Wear dust from a motor's brake can creep along the shaft to the sealed bearing behind it. Design a barrier for that gap. It sits in a recess 29 mm across and 1 mm deep in the brake's fixed steel body, whose bore in front of the recess is 24 mm. The shaft there is 19.97 mm across and turns at up to 3,000 rpm. The bearing's turning inner ring lies level with the recess's mouth and must not be touched. There is no load but vibration, at about 110 °C. Yearly need: 6,000.

A plain washer does the job, pierced and blanked in one stroke from 0.46 mm galvanised sheet. Glued to the floor of the recess, it leaves 0.54 mm to the bearing's inner ring.

Its 21 mm bore stands 0.5 mm off the shaft all round. That narrows the open gap from 2 mm to a quarter without rubbing, so nothing wears or heats up at 3,000 rpm. The outside is 28.8 mm, which drops into the 29 mm recess with 0.1 mm a side. The ledge between 24 and 28.8 mm gives the adhesive a 2.4 mm wide ring to hold on.

CAD program (CadQuery, mm):

```python
"""Dust shield."""

import cadquery as cq

SHIELD_D = 28.8
SHIELD_BORE = 21
SHIELD_T = 0.46

result = (
    cq.Workplane("XY")
    .circle(SHIELD_D / 2)
    .circle(SHIELD_BORE / 2)
    .extrude(SHIELD_T)
)
```
